Cartons of up to 16 kg run along a steel conveyor at 0.3 m/s and need a smooth fence on each side that straightens crooked ones without scuffing the print. Along about 1.6 m of lane the fence rests on four steel seats with M6 threads, 190.5 and 666.75 mm to either side of its middle. Its lane face must stand 10 mm from the line of the threads, and the screws go in from above. The hall varies between 5 and 35 °C. Each conveyor has two, and one shape must serve both sides; that makes 400 a year.

Polyethylene slides well on cardboard and doesn't mark it, so the fence is an extruded HDPE bar, 20 × 53 mm and 1580 mm long, finished on a router. With the threads on the bar's middle line, the face stands 10 mm off.

HDPE grows far more than steel, by 0.15 to 0.2 mm per metre and kelvin. At the outer seats, 15 K from the setting temperature, that is up to 2 mm. The holes there are slots with 3 mm of travel each way, and the inner ones have 1 mm.

Each slot is stepped: 9.3 mm wide in the lowest 12 mm and 13.5 mm above. A flanged steel sleeve, 0.1 mm longer than that floor is thick, takes the screw's pull, so the plastic stays free to slide.

Both ends taper on the lane side, 14 mm over 60 mm, to lead crooked cartons in. With a taper at each end, the same piece fits either side.

The model, in build123d:

```python
"""Guide. The lane lies at its -y. It slides on sleeves in its slots, so that the plastic can grow and shrink along the steel rail."""

import math
from types import SimpleNamespace as Sizes
from build123d import *

CHAIN = Sizes(pitch=9.525, roller=6.35, inner=5.72, plate=8.26, pin=(3.28, 13.5), clip=3.3, teeth=12, span=10, drive_span=15,
              tooth=5.3, hub=26)  # ISO 606 06B-1
GUIDE = Sizes(length=1580, thick=20, height=53, lead_in=(60, 14), play=3, far_x=1605, post=46,
              screws=(-7, -2, 2, 7), floor=12, slide=6, sleeve=(9, 13, 1.5))  # screws, in roller pitches from the middle
X = Vector(1, 0, 0)
Y = Vector(0, 1, 0)
ROLLER_PITCH = CHAIN.span * CHAIN.pitch
GUIDE_SCREWS = [k * ROLLER_PITCH for k in GUIDE.screws]


def outline(*points):
    with BuildSketch() as sketch:
        with BuildLine():
            Polyline(*points, close=True)
        make_face()
    return sketch.sketch


g, (sleeve, flange, _) = GUIDE, GUIDE.sleeve
with BuildPart() as guide:
    with BuildSketch():
        Rectangle(g.length, g.thick)
        for end in (-g.length / 2, g.length / 2):  # lead-ins
            corner = Vector(end, -g.thick / 2)
            add(outline(corner, corner + Y * g.lead_in[1], corner - X * math.copysign(g.lead_in[0], end)), mode=Mode.SUBTRACT)
    extrude(amount=g.height)
    for width, floor in ((flange + 0.5, g.floor), (sleeve + 0.3, 0)):
        with BuildSketch(Plane.XY.offset(floor)):
            for k, x in zip(g.screws, GUIDE_SCREWS):
                with Locations((x, 0)):
                    SlotCenterToCenter(round(g.slide * abs(k) / g.screws[-1]), width)
        extrude(amount=g.height, mode=Mode.SUBTRACT)

result = guide.part
```
